Lower housing of an 8 kg robotic mower; it carries every unit and keeps electronics dry (IP56). 20,000 a year. Datum: ground under the drive axle, nose toward −x, mm.

- Wheel drives: axis z 102.5, Ø42 motors reaching 116 inboard from y ±130; screws on a 44 square; 5.9 N m each
- Battery 22x132x68 at x −50, inserted from below; hatch screws (−50±23,±40)
- Cutter x −170: Ø180 blades, 20–60 high; Ø86 bellows seat, rim z 107; screws on radius 52 at 45°
- Ø8 rods (−224,±25); cutter's bushes reach down to z 100; Ø6 screw journal x −228, shoulder z 104
- Caster housing Ø26, x −344, flange z 102–105; magnet top z 137; screws (−347,±39)
- Shell posts: Ø12 holes (−318,±91), (129,±76), z 113
- Cover with foam seal from z 141; screws: (−384.5,±59.3), (−272,±92), (−212,±118), (−135,±129), (−55,±129), (60,±129), (121,±30), z 134
- Board screws: (−27,±78), (80,±78), z 130; (−366,±36), (−326,±36), z 142
- Guard screws: (−235,±76), (−190,±97), (−138,±104), z 78; (−353,±57.4), (−331,±57.4), z 63
- Contacts 14x26 (−382,±20), z 98
- One-hand carrying at the tail

So many seats must keep their places to each other that one moulding should hold them all. Glass-filled polypropylene is stiff, cheap and indifferent to wet grass. Walls are mostly 3 mm, with ribs 1.8 mm thick at their tips between the units.

The openings are arranged so that water meets walls more than joints. The battery bay is a box open downward, with one 18 mm hole in its roof for the lead. The caster's socket is blind, and its 2.5 mm roof lets a sensor above read the magnet. The cutter's opening rises as a tower to z 107, well above the blade chamber.

Each rod is pressed 16 mm deep into a ribbed post. The post's top at z 100 also stops the cutter at its lowest height.

The wheel drives lie on four hard bosses a side; the ring inside them stands 1.2 mm back for a gasket. Side slides form these pads. A tongue round the rim, 7 mm high, presses into the cover's seal. A recess 30 mm deep under the tail is the handgrip.

CAD program (CadQuery, mm):

```python
"""Chassis tub. The sealed lower housing, which carries drives, cutter, caster, battery and boards."""

import math
import cadquery as cq

AXLE_Z = 102.5
WHEEL_Y = 186  # outer face of a tyre
CUTTER_X = -170
CUT_LOW = 20
BALL_X = -334
TRAIL = 10
STEM_X = BALL_X - TRAIL
WALL, THIN = 3, 2.5
DRAFT = 1.5
PILOT_4 = 3.2
BOSS_4 = 8.5
PILOT_3 = 2.4
BOSS_3 = 6.5
FLOOR_Z, RIM_Z, TONGUE_Z = 63, 134, 141
SIDE_Y, BACK_X = 120, 112
TUB_PLAN = [(-394, 36, 20), (-362, 70, 12), (-316, 71, 100), (-258, 86, 150), (-190, SIDE_Y, 110), (BACK_X, SIDE_Y, 25)]
NOSE_PLAN, NOSE_Z = [(-411, 0, 150), (-399, 73, 23), (-347, 68, 0)], 98
LIP_TOP_R, LIP_FOOT_R, WELL_ROUND = 1.3, 2.5, 4
WELL_PLAN = [(-430, 90, 0), (-368, 90, 0), (-368, 46.5, 8), (-292, 46.5, 30)]  # the caster's room between the cheeks
DECK_UNDER, DISC_ROOM_R = 78, 98
GUARD_X, GUARD_R, GUARD_KNEE_R, GUARD_RIM_Z, GUARD_END_X = -148, 177, 130, 65, -120
GUARD_SCREWS = [(-235, 76), (-190, 97), (-138, 104)]
HOOP_SCREWS = [(-353, 57.4), (-331, 57.4)]
POSTS = [(-318, 91), (129, 76)]
BRACKET_Z, BRACKET_R = 113, 14
GRIP, GRIP_TOP = (83, 0, 30, 92, 8), 93  # the recess under the tail by which the mower is carried
COVER_SCREWS = [(-384.5, 59.3), (-272, 92), (-212, 118), (-135, 129), (-55, 129), (60, 129), (121, 30)]
FLOOR_RIB_Z, TROUGH_X = 92, 28
HATCH_SCREW_Y = 40  # near the battery hatch's quarter points, so that it lies flat on its seal
CROSS_RIBS = [-255, -94, -TROUGH_X, TROUGH_X]
LONG_RIBS = [(-94, -TROUGH_X, HATCH_SCREW_Y), (-94, -TROUGH_X, 90), (TROUGH_X, GRIP[0], 20), (TROUGH_X, BACK_X, 90)]  # from x, to x, at y
CABLE_FORKS = [(-255, 62, 116), (-94, 102, 122)]  # x, y, z of the leads along each wall
PAD_Y = 130
PAD_SQUARE = 44
MOTOR_FACE = PAD_Y - WHEEL_Y
MOTOR_D = 42
GASKET_FIT = 1.2
GASKET_D = 49
CARRIER_TOP = 104
TOWER_R, TOWER_TOP, RING_SCREW_R = 43, 107, 52
CUFF_FIT = 1.6
CUFF_L = 6
ROD_AT = (-224, 25)
ROD_D = 8
ROD_FOOT = 84
BUSH_L = 24
MODULE = 1
GEAR_TEETH = 80
PINION_TEETH = 16
KNOB_X = -180
SCREW_X = KNOB_X - MODULE * (GEAR_TEETH + PINION_TEETH) / 2
SCREW_FOOT = 104
PINION_BORE = 6
MOUNT_Z = 102
MOUNT_TOP = 123
MOUNT_D = 26
DOME_Z = 138
DOME_D = 14.8
MOUNT_SCREW = (STEM_X - 3, 39)
MOUNT_PLAN = [(STEM_X - 17, 0, 20), (MOUNT_SCREW[0] - 5.5, 44.5, 4), (MOUNT_SCREW[0] + 5.5, 44.5, 4), (STEM_X + 17, 0, 20)]
POST_HOLE = 12
PACK, PACK_X, PACK_TOP = (22, 132, 68), -50, 136  # ahead of the axle, so that it loads the caster
HATCH_SCREWS = [(PACK_X - 23, HATCH_SCREW_Y), (PACK_X + 23, HATCH_SCREW_Y)]
PACK_LEAD_Y = 48
MAIN_Z = 130
MAIN_HOLES = [(-27, 78), (80, 78)]
FRONT_Z = 142
FRONT_HOLES = [(-366, 36), (-326, 36)]
CONTACT_AT = (-382, 20)
CONTACT_SIZE = (14, 26, 1)
CONTACT_HOLE = 4.2
STUD_GLAND = (7.8, 1.15)
DRAINS, DRAIN_D = [(-399.5, 14, NOSE_Z), (-304, 81, BRACKET_Z), (119, 62, BRACKET_Z)], 4


def sides(points):
    """Each point, and its mirror image across the middle plane."""
    return [(p[0], s * p[1], *p[2:]) for p in points for s in (-1, 1)]


def whole(half):
    """A closed outline, anticlockwise, from the points of one side."""
    return [(p[0], -p[1], *p[2:]) for p in half] + [p for p in half[::-1] if p[1]]


def polar(r, degrees, x=0, y=0):
    return x + r * math.cos(math.radians(degrees)), y + r * math.sin(math.radians(degrees))


def lean(height, degrees=DRAFT):
    """What a drafted wall moves over its height."""
    return height * math.tan(math.radians(degrees))


def group(shapes):
    """Several bodies on one stack, to be joined or cut together."""
    return cq.Workplane().newObject(shapes)


def moved_in(points, inset):
    """The corners of an anticlockwise polygon, each with its two directions, after its sides have moved inward."""
    flat = [cq.Vector(p[0], p[1], 0) for p in points]
    for before, here, after in zip(flat[-1:] + flat, flat, flat[1:] + flat[:1]):
        a, b = (here - before).normalized(), (after - here).normalized()
        yield here + cq.Vector(-a.y - b.y, a.x + b.x, 0) * (inset / (1 + a.dot(b))), a, b


def outline(points, z=0, inset=0):
    """A level wire: an anticlockwise polygon of (x, y) or (x, y, corner radius), moved inward by inset."""
    corners = []
    for p, (at, a, b) in zip(points, moved_in(points, inset)):
        at, turn = at + cq.Vector(0, 0, z), math.atan2(a.cross(b).z, a.dot(b))
        r = max(p[2] - math.copysign(1, turn) * inset, 0.5) if len(p) > 2 and p[2] else 0
        reach = r * math.tan(abs(turn) / 2)
        corners.append((at - a * reach, at + (b - a).normalized() * (r / math.cos(turn / 2) - r), at + b * reach) if r else (at,))
    edges = []
    for corner, following in zip(corners, corners[1:] + corners[:1]):
        edges += [cq.Edge.makeThreePointArc(*corner)] if len(corner) == 3 else []
        edges.append(cq.Edge.makeLine(corner[-1], following[0]))
    return cq.Wire.assembleEdges(edges)


def nearest(wire, x, y):
    """The point of a smooth level outline at z = 0 that is nearest to (x, y)."""
    p, vertex = cq.Vector(x, y, 0), cq.Vertex.makeVertex(x, y, 0)
    edge = min(wire.Edges(), key=lambda e: e.distance(vertex))
    if edge.geomType() == "CIRCLE":
        centre = edge.arcCenter()
        return centre + (p - centre).normalized() * edge.radius()
    start, way = edge.startPoint(), edge.tangentAt(0)
    return start + way * (p - start).dot(way)


def oblong(x, y, length, width, r=0):
    return [(x + i * length / 2, y + j * width / 2, r) for i, j in ((-1, -1), (1, -1), (1, 1), (-1, 1))]


def stacked(points, *levels):
    """A solid through one outline at several (z, inset)."""
    return cq.Solid.makeLoft([outline(points, z, inset) for z, inset in levels], True)


def tapered(points, root, tip, draft=1, inset=0):
    """A drafted block that has its outline at the tip, and widens toward the root."""
    return stacked(points, (root, inset - lean(abs(tip - root), draft)), (tip, inset))


def peg(x, y, root, tip, d, draft=0.75):
    """A drafted boss or core pin: d across at the tip."""
    at, way, length = cq.Vector(x, y, root), cq.Vector(0, 0, tip - root), abs(tip - root)
    return cq.Solid.makeCone(d / 2 + lean(length, draft), d / 2, length, at, way) if draft else cq.Solid.makeCylinder(d / 2, length, at, way)


def pin(x, y, z0, z1, d):
    return peg(x, y, z0, z1, d, 0)


def cored(x, y, mouth, end, d):
    """A hole with the least draft, d across at half its depth."""
    return peg(x, y, mouth, end, d - lean(abs(end - mouth), 0.5), 0.5)


def lead_in(x, y, mouth, way, d, c=0.5):
    """The chamfer at the mouth of a hole that runs up (way 1) or down (-1)."""
    return cq.Solid.makeCone(d / 2 + c + 0.1, d / 2 - 0.2, c + 0.3, cq.Vector(x, y, mouth - way * 0.1), cq.Vector(0, 0, way))


def rib(a, b, root, tip, t=1.6):
    """A drafted rib from a to b, t thick at its tip."""
    n = cq.Vector(a[1] - b[1], b[0] - a[0], 0).normalized() * (t / 2)
    return tapered([(a[0] - n.x, a[1] - n.y), (b[0] - n.x, b[1] - n.y), (b[0] + n.x, b[1] + n.y), (a[0] + n.x, a[1] + n.y)], root, tip, 0.6)


def turned(points, x=0, y=0):
    """A body of revolution about an upright axis."""
    return cq.Workplane("XZ", origin=(x, y, 0)).polyline(points).close().revolve(360, (0, 0, 0), (0, 1, 0))


def wheel_place(side):
    """The frame of a wheel and its drive: z outward from its outer face, x down."""
    return cq.Location(cq.Plane((0, side * WHEEL_Y, AXLE_Z), (0, 0, -1), (0, side, 0)))


def around(r, count, start=0):
    return [polar(r, start + 360 * k / count) for k in range(count)]


PAD_HOLES = around(PAD_SQUARE / math.sqrt(2), 4, 45)
RING_HOLES = around(RING_SCREW_R, 4, 45)


def guard_cone(depth=0):
    """The line of the side guards' top, on which the tub's underside lies too: radius and z, from the knee to the rim."""
    return [(GUARD_KNEE_R, DECK_UNDER - depth), (GUARD_R, GUARD_RIM_Z - depth)]


def tub_body(depth, top):
    """The tub as a solid, depth under its outer face."""
    body = stacked(whole(TUB_PLAN), (FLOOR_Z + depth, depth + 3 + lean(RIM_Z - FLOOR_Z)), (FLOOR_Z + 3 + depth * 0.6, depth + lean(RIM_Z - FLOOR_Z - 3 - depth * 0.6)), (top, depth - lean(top - RIM_Z)))
    knee, rim = guard_cone(-depth)
    tunnel = turned([(0, 50), (0, knee[1]), knee, rim, (GUARD_R + 20, 50)], GUARD_X).intersect(
        cq.Workplane(obj=tapered(oblong(GUARD_END_X - 150, 0, 300, 400), 40, DECK_UNDER + 5, 3, -depth))
    )
    well = (
        cq.Workplane(obj=tapered(whole(WELL_PLAN), 50, NOSE_Z + depth, 2, -depth))
        .edges(">Z")
        .filter(lambda edge: edge.Center().x > WELL_PLAN[1][0] - 1 and abs(edge.Center().y) < WELL_PLAN[1][1] - 1)
        .fillet(WELL_ROUND + depth)
    )
    rooms = [well.val(), tunnel.val(), peg(CUTTER_X, 0, 50, DECK_UNDER + depth, 2 * (DISC_ROOM_R + depth), 3), tapered(oblong(*GRIP), 50, GRIP_TOP + depth, 2, -depth)]
    rooms.append(tapered(whole(MOUNT_PLAN), NOSE_Z - WELL_ROUND - 2, MOUNT_Z + WALL + depth, 2, -0.5 - depth))
    return cq.Workplane(obj=body).cut(group(rooms))


def battery_bay(depth, low):
    return tapered(oblong(PACK_X, 0, PACK[0] + 1, PACK[1] + 1, 3), low, PACK_TOP + depth, 0.75, -depth)


def brackets(depth):
    """The four pockets for the shell posts, or with depth the room in them."""
    out = []
    for x, y in POSTS:
        reach, ends, turn = (27, (-33, 40), 0) if x < 0 else (22, (-26, 26), -90)
        plan = [(ends[0], -reach, 0), (ends[1], -reach, 0), (11, BRACKET_R, BRACKET_R - 2), (-9, BRACKET_R, BRACKET_R - 2)]
        pocket = tapered(plan, RIM_Z + depth, BRACKET_Z + (depth and WALL), DRAFT, depth).moved(cq.Location((x, y, 0), (0, 0, 1), turn))
        out += [pocket, pocket.mirror("XZ")]
    return out


def gusset(root, tip):
    """A wedge under a front bracket, from the tub's wall outward."""
    a, b = cq.Vector(*root, 0), cq.Vector(*tip, 0)
    n = cq.Vector(a.y - b.y, b.x - a.x, 0).normalized()
    rows = [(BRACKET_Z - 8, a + (b - a) * 0.15, 0.9), (BRACKET_Z + 0.5, b, 1.1)]
    return cq.Solid.makeLoft([outline([(p.x, p.y) for p in (a - n * t, end - n * t, end + n * t, a + n * t)], z) for z, end, t in rows], True)


def stand(x, y, floor, top, d, pilot):
    """A tall screw boss on a floor, and the two cores that hollow it: the pilot hole from above, a taper from below."""
    return peg(x, y, floor + 1, top, d, 1), [cored(x, y, top + 1, top - 12, pilot), peg(x, y, floor - 1, top - 14, d - 3.6, 1)]


def motor_pad():
    """The seat of a wheel drive on the tub's side, in the wheel's frame. The motor washer lies hard on the four bosses; the ring stands back by the seal's fitted thickness."""
    wall, ring = SIDE_Y - 2.5 - WHEEL_Y, MOTOR_FACE - GASKET_FIT
    webs = [rib(polar(23, 45 + 90 * k), at, wall, ring, 2) for k, at in enumerate(PAD_HOLES)]
    return peg(0, 0, wall, ring, GASKET_D, 1).fuse(*(peg(x, y, wall, MOTOR_FACE, BOSS_4, 1) for x, y in PAD_HOLES), *webs)


def nose_lip():
    """The bumper round the nose, as a solid block with rounded edges; the upper round is a bead above the mould's parting."""
    def in_front(edge):
        return edge.Center().x < NOSE_PLAN[-1][0] - 5

    lip = cq.Workplane(obj=stacked(whole(NOSE_PLAN), (NOSE_Z, 1.2), (RIM_Z, 0))).edges("<Z").filter(in_front).fillet(LIP_FOOT_R)
    bead = (
        cq.Workplane(obj=stacked(whole(NOSE_PLAN), (RIM_Z, 0), (RIM_Z + LIP_TOP_R, 0.1)))
        .edges(">Z")
        .filter(in_front)
        .fillet(LIP_TOP_R - 0.1)
        .cut(tapered(oblong(-316, 0, 100, 200), RIM_Z + 3, RIM_Z - 1, 30))
        .cut(tapered(whole(TUB_PLAN), RIM_Z + 3, RIM_Z - 1, 2, -1))
    )
    return lip.union(bead)


plan = whole(TUB_PLAN)
outer = tapered(plan, NOSE_Z, RIM_Z + 5, 0.5)  # pockets beside the wall open upward
stands = [stand(x, y, FLOOR_Z, MAIN_Z, 8, PILOT_3) for x, y in sides(MAIN_HOLES)] + [stand(x, y, NOSE_Z, FRONT_Z, 7, PILOT_3) for x, y in sides(FRONT_HOLES)]
stands += [stand(CUTTER_X + x, y, DECK_UNDER, TOWER_TOP + CUFF_FIT, BOSS_3, PILOT_3) for x, y in RING_HOLES]
nose_stands = [stand(x, y, NOSE_Z, RIM_Z, 8, PILOT_4) for x, y in sides(COVER_SCREWS[:1])]
tub = tub_body(0, RIM_Z)

# Outside: the lip round the nose, the post brackets, the cover's screw bosses and the drive pads
tub = tub.union(nose_lip().cut(tapered(whole(MOUNT_PLAN), NOSE_Z - 1, RIM_Z + 1, 0, -2.5)))
trough = stacked(whole(NOSE_PLAN), (NOSE_Z + WALL, 1.2 + THIN), (RIM_Z + 2, THIN)).intersect(tapered(oblong(-417, 0, 100, 200), RIM_Z + 3, NOSE_Z))
tub = tub.cut(group([trough.cut(outer)]))
tub = tub.union(group(brackets(0)))
tub = tub.cut(group([room.cut(outer) for room in brackets(THIN)]))
wedges = [gusset((-345, 68), (-333, 89)), gusset((-314, 69), (-315, 82)), gusset((-289, 74), (-301, 91))]
tub = tub.union(group(wedges + [wedge.mirror("XZ") for wedge in wedges]))
for x, y in sides(COVER_SCREWS[1:]):
    wall = nearest(outline(plan, 0, 1.5), x, y)
    tub = tub.union(group([peg(x, y, RIM_Z, RIM_Z - 14, BOSS_4), rib((x, y), (wall.x, wall.y), RIM_Z, RIM_Z - 13, 2.2)]))
tub = tub.union(group([motor_pad().moved(wheel_place(side)) for side in (-1, 1)]))

# The room inside, and the tongue that presses into the cover's seal
tub = tub.cut(tub_body(WALL, RIM_Z))
tub = tub.union(group([stacked(plan, (RIM_Z, 0), (TONGUE_Z, 0.3)).cut(stacked(plan, (RIM_Z, WALL), (TONGUE_Z, WALL - 0.3)))]))

# Cutter tower, and the feet of the guide rods and the lead screw
floor, rods_top = DECK_UNDER + 1, CUT_LOW + CARRIER_TOP - BUSH_L
tub = tub.union(peg(CUTTER_X, 0, floor, TOWER_TOP, 2 * (TOWER_R + WALL), 1))
tub = tub.union(group([peg(x, y, floor, rods_top, ROD_D + 6) for x, y in sides([ROD_AT])]))
tub = tub.union(group([rib(polar(TOWER_R + 1, a, CUTTER_X), polar(66, a, CUTTER_X), floor, rods_top, 1.5) for a in range(45, 360, 90)]))
tub = tub.union(peg(SCREW_X, 0, floor, SCREW_FOOT, 11))
tub = tub.union(group([rib(at, end, floor, rods_top - 3, 1.8) for at in sides([ROD_AT]) for end in ((SCREW_X, 0), (CUTTER_X, 0), (CROSS_RIBS[0], at[1]))]))
tub = tub.cut(group([peg(CUTTER_X, 0, DECK_UNDER - 1, TOWER_TOP - CUFF_L, 2 * TOWER_R, 1), peg(CUTTER_X, 0, TOWER_TOP, TOWER_TOP - CUFF_L, 2 * TOWER_R, 0.5), lead_in(CUTTER_X, 0, TOWER_TOP, -1, 2 * TOWER_R)]))
tub = tub.cut(group([peg(SCREW_X, 0, SCREW_FOOT, DECK_UNDER + WALL, PINION_BORE, 0.5), lead_in(SCREW_X, 0, SCREW_FOOT, -1, PINION_BORE + 0.3, 0.4)]))
tub = tub.cut(group([core for x, y in sides([ROD_AT]) for core in (pin(x, y, ROD_FOOT, rods_top, ROD_D - 0.08), lead_in(x, y, rods_top, -1, ROD_D))]))

# The caster's blind socket, motor saddles, floor ribs, cable forks and screw bosses
tub = tub.union(group([peg(STEM_X, 0, MOUNT_Z + WALL + 1, z + THIN, d + 2 * THIN) for z, d in ((MOUNT_TOP + 1.5, MOUNT_D + 0.2), (DOME_Z, DOME_D))]))
tub = tub.cut(group([peg(STEM_X, 0, MOUNT_Z, z, d, 0.5) for z, d in ((MOUNT_TOP + 1.5, MOUNT_D + 0.2), (DOME_Z, DOME_D))]))
tub = tub.union(group([rib((-TROUGH_X, y), (TROUGH_X, y), FLOOR_Z + 1, AXLE_Z - MOTOR_D / 2 - 0.3, 1.8) for y in (-90, -HATCH_SCREW_Y, HATCH_SCREW_Y, 90)]))
ribs = [rib((x, -SIDE_Y), (x, SIDE_Y), FLOOR_Z, FLOOR_RIB_Z, 1.8) for x in CROSS_RIBS]
ribs += [rib((x0, s * y), (x1, s * y), FLOOR_Z, FLOOR_RIB_Z - 2, 1.8) for x0, x1, y in LONG_RIBS for s in (-1, 1)]
for x, y, z in sides(CABLE_FORKS):
    fork = rib((x, y - math.copysign(7, y)), (x, math.copysign(SIDE_Y, y)), FLOOR_RIB_Z - 0.5, z + 6, 1.2)
    ribs.append(fork.cut(tapered(oblong(x, y, 8, 5.2), z + 7, z - 2.1)))
room = tub_body(WALL / 2, RIM_Z).val()
tub = tub.union(group([web.intersect(room) for web in ribs]))
tub = tub.union(group([boss for boss, _ in stands + nose_stands]))
blind = [(x, y, DECK_UNDER, BOSS_4, PILOT_4) for x, y in sides(GUARD_SCREWS)] + [(x, y, FLOOR_Z, BOSS_4, PILOT_4) for x, y in sides(HATCH_SCREWS)]
blind += [(x, y, FLOOR_Z, BOSS_3, PILOT_3) for x, y in sides(HOOP_SCREWS)] + [(x, y, MOUNT_Z + WALL, BOSS_4, PILOT_4) for x, y in sides([MOUNT_SCREW])]
tub = tub.union(group([peg(x, y, z + 1, z + 13.5, d) for x, y, z, d, _ in blind] + [peg(x, y, NOSE_Z + 1, NOSE_Z + WALL + 1, 11, 2) for x, y in sides([CONTACT_AT])]))

# Battery bay, open from below
tub = tub.union(battery_bay(WALL, FLOOR_Z + 1))
tub = tub.cut(battery_bay(0, FLOOR_Z - 1))

# Holes
holes = [core for _, cores in stands + nose_stands for core in cores] + [cored(x, y, z - 1, z + 11, pilot) for x, y, z, _, pilot in blind]
holes += [cored(x, y, RIM_Z + 1, RIM_Z - 11.5, PILOT_4) for x, y in sides(COVER_SCREWS[1:])]
holes += [pin(x, y, BRACKET_Z - 1, BRACKET_Z + WALL + 1, POST_HOLE) for x, y in sides(POSTS)]
holes += [pin(x, y, NOSE_Z - 1, z, d) for x, y in sides([CONTACT_AT]) for z, d in ((NOSE_Z + WALL + 2, CONTACT_HOLE), (NOSE_Z + 0.6 + STUD_GLAND[1], STUD_GLAND[0]))]
holes += [pin(x, y, z - 1, z + WALL + 1, DRAIN_D) for x, y, z in sides(DRAINS)]
holes.append(pin(PACK_X, PACK_LEAD_Y, PACK_TOP - 1, PACK_TOP + WALL + 1, 18))
tub = tub.cut(group(holes))
tub = tub.cut(group([tapered(oblong(x, y, CONTACT_SIZE[0] + 0.3, CONTACT_SIZE[1] + 0.3, 2), NOSE_Z - 1, NOSE_Z + 0.6, 3) for x, y in sides([CONTACT_AT])]))
cores = [peg(0, 0, MOTOR_FACE + 1, SIDE_Y - 6 - WHEEL_Y, MOTOR_D + 0.6, 1), *(cored(x, y, MOTOR_FACE + 1, MOTOR_FACE - 10.8, PILOT_4) for x, y in PAD_HOLES)]
tub = tub.cut(group([core.moved(wheel_place(side)) for core in cores for side in (-1, 1)]))

result = tub
```
